- Joins a lifting rope to the top edge of a sliding glass pane.
- Datum: the pane's side edge and top edge. The pane is 6 mm thick, toughened, and can't be drilled.
- The 2 mm wire rope rises in the pane's mid-plane, 19.4 mm in from the side edge. It ends in a swaged sleeve, 5 across and 6 long.
- The pane's edge runs in a guide that covers its outer 9 mm. A rubber seal comes within 34.5 mm of the edge. The part passes between them.
- Load: 75 N steady, with knocks when the pane reaches its stops.
- Indoor air, occasional ethanol.
- Two per pane, left and right: 4,000 a year.

The glass can't be drilled, so the hanger is bonded over its edge. Two legs, 22 mm deep and 2 thick, leave a 6.8 mm slot: 0.4 mm of adhesive on each face. With a length of 22 mm the bond is 968 mm², and 75 N loads it to only 0.08 MPa.

A tighter slot doesn't suit all glass. 6 mm float glass may measure 5.8 to 6.2 mm, and the thickest fills a 6.2 mm slot and leaves no room for adhesive. The 6.8 mm slot leaves 0.3 to 0.5 mm on each face, for a gap-filling adhesive, and makes the whole section 10.8 mm thick.

Above the slot is a chamber 7 mm high and 6.8 wide, open at both ends, which takes the rope's sleeve. The rope leaves through a 2.4 mm hole in the 3 mm top wall, and the sleeve pulls up against that wall.

All of this is one constant section, so I extrude it in 6063, saw it and drill one hole.

The hole sits 3 mm off the middle. Centred on the rope, the hanger would run into the guide; offset, it clears the guide by 2.4 mm and the seal by 1.1. Turned round, the same piece fits the other side.

CAD program (OpenSCAD, mm):

```openscad
// Hanger. Bonded over the pane's top edge; the rope runs straight in, to a swaged stop in its chamber
// Origin: on the pane's top edge, in its mid-plane, at the middle of the hanger's length, 22.4 mm in from the side edge.
// +X points toward that side edge, +Y up the pane.

$fn = 96;

HANGER_L = 22;
HANGER_H = 12;
HANGER_ROOM = [2, 9];
ROPE_OFFSET = 3;
ROPE_HOLE = 2.4;

SKIRT = 22;        // reach of the cheeks down the pane
INNER = 3.4;       // half width of the pane's slot and of the chamber; leaves room for adhesive on glass up to 6.2 thick
OUTER = 5.4;       // half thickness of the hanger
ROUNDING = 0.5;
eps = 0.01;

module rectangle(x0, y0, x1, y1) {
    translate([x0, y0]) square([x1 - x0, y1 - y0]);
}

// rounds the outer corners only
module rounded(r) {
    offset(r = r) offset(delta = -r) children();
}

module section() {
    difference() {
        rounded(ROUNDING)
            difference() {
                rectangle(-SKIRT, -OUTER, HANGER_H, OUTER);
                rectangle(-SKIRT - eps, -INNER, 0, INNER);
            }
        rounded(ROUNDING)
            rectangle(HANGER_ROOM[0], -INNER, HANGER_ROOM[1], INNER);
    }
}

module hole(d, reach = 6) {
    cylinder(d = d, h = 2 * reach, center = true);
}

difference() {
    rotate([90, 0, 90])
        linear_extrude(height = HANGER_L, center = true)
            section();
    translate([ROPE_OFFSET, HANGER_H, 0])
        rotate([-90, 0, 0])
            hole(ROPE_HOLE);
}
```
